Five Ø2.8 mm leads, a Ø2.2 mm earth wire and two Ø3 mm air tubes pass lengthwise through the hollow drive that rolls a robot's forearm, whose shaft, with a Ø14 mm bore, spins at up to about 3,400 rpm; the harness must never touch it. From the drive's output face, where the forearm is bolted on, the Ø14 mm bore runs back 55.5 mm, for the first 19 mm through the output, which turns with the forearm, then through the spinning shaft and pulley, and the edge of a steel bracket follows, up to 60 mm; forward, the forearm's 9 mm wall has a Ø13 mm reamed hole, with a recess of Ø20 by 1.7 mm at the joint face. The part turns with the forearm by ±200°, and production takes 1,500 a year.

A thin tube held by the forearm can stand inside the spinning shaft without touching it. I turn it from acetal, which is smooth for the leads and harmless to the shaft if they ever meet.

Outside it is Ø13.06 mm: 0.06 mm tight in the forearm's hole, and 0.47 mm clear of the shaft all round. The bore is Ø11.2 mm. Leads, wire and tubes fill 49 of its 98 mm², which leaves them room to twist.

It reaches 8 mm forward from the joint face and 61 mm back, 1 mm past the bracket's edge, so it is 69 mm long. A collar of Ø19 by 1.5 mm lies in the recess. Once the forearm is bolted on, the drive's face traps it, so the press fit need not hold it alone.

The wall is only 0.93 mm. The outside is therefore turned while the bar is still solid, and the bore is drilled afterwards.

The model, in FreeCAD:

```python
"""Forearm liner. z = 0 is its forward end, in the forearm's wall; z runs back into the drive, whose output face is at z = 8."""

import FreeCAD as App
import Part
from FreeCAD import Vector

TIGHT = 0.03
LINER4 = (13, 11.2, 69, 19)
COLLAR_T, LINER4_GRIP, LINER_EDGE, LINER_MOUTH = 1.5, 8, 0.3, 0.4
size = LINER4
collar_z = LINER4_GRIP - COLLAR_T

outside, bore, length, collar = size
tube = Part.makeCylinder(outside / 2 + TIGHT, length)
tube = tube.makeChamfer(LINER_EDGE, [e for e in tube.Edges if isinstance(e.Curve, Part.Circle)])
tube = tube.fuse(Part.makeCylinder(collar / 2, COLLAR_T, Vector(0, 0, collar_z))).removeSplitter()
tube = tube.cut(Part.makeCylinder(bore / 2, length + 2, Vector(0, 0, -1)))
mouths = [e for e in tube.Edges if isinstance(e.Curve, Part.Circle) and abs(e.Curve.Radius - bore / 2) < 1e-4]
tube = tube.makeChamfer(LINER_MOUTH, mouths)

result = tube
Part.show(result)
```
